The rear end of a 17.2 bar air cylinder needs closing, and its air let in from above through a 3/8 NPT fitting. From the tube's seat as datum, the tube runs forward with a 50.8 mm bore, 55.56 mm outside and a 1.2 mm long chamfer in its mouth. The piston must stop 5.556 mm ahead of the seat, on a flat 40 mm boss. A 47.35 × 1.78 mm O-ring seals the bore. Four 7.94 mm tie rods on a 46.74 mm square press this part on the tube with 50 kN, through nuts 12.7 mm across flats; the rods are cut to suit. The NFPA series sets a 63.5 mm square outline. Make 300 a year.

One block must be lid, port and piston stop. I mill it from C45 bar and blacken it; at 300 a year a casting would still need all these faces cut.

The body is 25.4 mm thick with the port at mid-thickness, which leaves 4.2 mm of steel on each side of the 17 mm thread. The port's drilling meets a 25.4 mm central pocket that opens toward the piston.

A 50.7 mm pilot, 5.56 mm long, centres the tube, and its end is the stop. The O-ring groove has a 48.05 mm floor and squeezes the ring radially by about 22%, so the tube's whole end can bear on the flat seat.

A landed boss would keep the air from all but the pocket, a quarter of the piston's area. A notch 45 × 10 mm and 0.8 mm deep reaches past the boss and lets air to the piston's rim.

The part in OpenSCAD (millimetres):

```openscad
// Cap. Z = 0 is its outer, rear face and the tube's seat is at Z = CAP_T; Z points forward to the piston, and Y up to the port.

$fn = 96;

eps = 0.01;
IN = 25.4;
BORE = 2 * IN;
EDGE = 0.5;
LEAD_IN = 0.3;
CORNER_R = 0.8;
SQUARE = 2.5 * IN;
CAP_T = 1 * IN;
PILOT_D = BORE - 0.1;
PILOT_H = 7 / 32 * IN;
PILOT_GROOVE_D = 48.05;
PILOT_GROOVE_W = 2.5;
PILOT_GROOVE_AT = 1.6;  // from the tube's seat
POCKET_D = 1 * IN;  // under the cap's port, below the end of its thread
POCKET_FLOOR = 4.5;
NOTCH_L = 45;  // lets air past the piston's boss while that lies on its stop
NOTCH_W = 10;
NOTCH_DEPTH = 0.8;
PORT_PITCH = IN / 18;
PORT_TAPER = 1 / 16;  // on the diameter
PORT_GAUGE_D = 0.627 * IN;  // the standard's pitch diameter E1, which lies in the face
PORT_THREAD_H = 0.75 * PORT_PITCH;  // with crests and roots in the middle of their limits
PORT_D = PORT_GAUGE_D + PORT_THREAD_H;
PORT_DRILL = 14.95;
PORT_DEPTH = 12.5 * PORT_PITCH;  // to the tip of a stock tap: ten full turns, of which a wrench-tight fitting takes seven
CAP_PORT_AT = CAP_T / 2;
TIE_SQUARE = 1.84 * IN;
TIE_HOLE = 21 / 64 * IN;
TIE_POINTS = [for (p = [[-1, 1], [1, 1], [1, -1], [-1, -1]]) p * TIE_SQUARE / 2];


// A round feature, from the [diameter, height] points of its half section.
module turned(points) {
    rotate_extrude()
        polygon([for (p = points) [p[0] / 2, p[1]]]);
}

module rounded_square(inset) {
    offset(r = CORNER_R - inset)
        square(SQUARE - 2 * CORNER_R, center = true);
}

module tie_hole(thickness) {
    wide = TIE_HOLE + 2 * LEAD_IN;
    turned([
        [0, -eps], [wide, -eps], [wide, 0], [TIE_HOLE, LEAD_IN],
        [TIE_HOLE, thickness - LEAD_IN], [wide, thickness], [wide, thickness + eps], [0, thickness + eps]
    ]);
}

// A tube's pilot with its O-ring groove, up from the seat at Z = 0.
module pilot() {
    groove_end = PILOT_GROOVE_AT + PILOT_GROOVE_W;
    turned([
        [0, -1], [PILOT_D, -1],
        [PILOT_D, PILOT_GROOVE_AT], [PILOT_GROOVE_D, PILOT_GROOVE_AT],
        [PILOT_GROOVE_D, groove_end], [PILOT_D, groove_end],
        [PILOT_D, PILOT_H - LEAD_IN], [PILOT_D - 2 * LEAD_IN, PILOT_H], [0, PILOT_H]
    ]);
}

// A square block with the tie rod holes, and a tube's pilot on its top face.
module end_block(thickness) {
    difference() {
        hull() {
            linear_extrude(thickness)
                rounded_square(EDGE);
            translate([0, 0, EDGE])
                linear_extrude(thickness - 2 * EDGE)
                    rounded_square(0);
        }
        for (p = TIE_POINTS)
            translate(p)
                tie_hole(thickness);
    }
    translate([0, 0, thickness])
        pilot();
}

module pocket(top) {
    wide = POCKET_D + 2 * LEAD_IN;
    turned([
        [0, POCKET_FLOOR], [POCKET_D, POCKET_FLOOR], [POCKET_D, top - LEAD_IN],
        [wide, top], [wide, top + eps], [0, top + eps]
    ]);
}

// A countersunk taper port, drilled from the top face down to the axis.
module port(at) {
    top = SQUARE / 2;
    wide = PORT_D + 2 * LEAD_IN;
    translate([0, 0, at])
        rotate([-90, 0, 0])
            turned([
                [0, top + eps], [wide, top + eps], [wide, top],
                for (depth = [LEAD_IN, PORT_DEPTH]) [PORT_D - PORT_TAPER * depth, top - depth],
                [PORT_DRILL, top - PORT_DEPTH], [PORT_DRILL, 0], [0, 0]
            ]);
}

module notch(height) {
    translate([0, 0, height - NOTCH_DEPTH])
        linear_extrude(NOTCH_DEPTH + eps)
            hull()
                for (side = [-1, 1])
                    translate([side * (NOTCH_L - NOTCH_W) / 2, 0])
                        circle(d = NOTCH_W);
}

module cap() {
    top = CAP_T + PILOT_H;
    difference() {
        end_block(CAP_T);
        pocket(top);
        notch(top);
        port(CAP_PORT_AT);
    }
}

cap();
```
